Eight screws hold a robot's cast aluminium arm to the output of its base reducer. Their heads would press too hard on the casting. Design what goes between. The datum is the reducer's axis on the casting's upper face.

1. The screws are M8 socket screws with 13 mm heads, 8 mm high, on a 42 mm circle, evenly spaced. The casting's holes are 9 mm.
2. Each screw is tightened to about 10 kN. Tilting of the arm adds up to 860 N on the worst one.
3. The face lies in a round well, 74 mm in diameter. A lid closes it 11 mm above the face.
4. All eight screws are fitted from above, by hand, in one go.
5. The well is dry and closed.
6. 1,200 a year are needed.

Under a bare head the casting would see 10,000 N on the 69 mm² between a 13 mm head and a 9 mm hole, or 145 MPa. That is a lot for cast aluminium that must hold its preload for years.

The lid leaves 11 mm and the heads take 8, so less than 3 mm is free. A 2 mm steel ring leaves 1 mm under the lid. If the force spreads at 45° through it, it reaches the ring's full 16 mm width, and the pressure under each screw falls to about 10,000 / 137 = 73 MPa, half of what it was.

The ring is 58 mm outside and 26 mm inside, 1.5 mm wider than the heads on each side. Separate 16 mm washers would almost touch on this circle, so one ring with eight 9 mm holes replaces them and goes in as a single piece.

It is flat with plain holes, so it is laser cut from C45 sheet. It is only squeezed, never bent.

The model, in FreeCAD:

```python
"""J1 pressure ring. Spreads the force of a reducer's output screws over the casting."""

import math
import FreeCAD as App
import Part
from FreeCAD import Vector


def sin(degrees):
    return math.sin(math.radians(degrees))


def cos(degrees):
    return math.cos(math.radians(degrees))


def bolt_circle(d, count, start=0, centre=(0, 0)):
    return [(centre[0] + d / 2 * cos(start + 360 * k / count), centre[1] + d / 2 * sin(start + 360 * k / count)) for k in range(count)]


CLEARANCE = {3: 3.4, 4: 4.5, 5: 5.5, 6: 6.6, 8: 9}
HEAD = {3: 5.5, 4: 7, 5: 8.5, 6: 10, 8: 13, 12: 18}
PRESSURE_RING_T = 2

output_pcd = 42
output_screw = 8
output_screws = bolt_circle(output_pcd, 8, 22.5)

thickness = PRESSURE_RING_T
width = HEAD[output_screw] + 3

ring = Part.makeCylinder((output_pcd + width) / 2, thickness)
holes = [Part.makeCylinder((output_pcd - width) / 2, thickness)]
for x, y in output_screws:
    holes.append(Part.makeCylinder(CLEARANCE[output_screw] / 2, thickness, Vector(x, y, 0)))

result = ring.cut(holes)
Part.show(result)
```
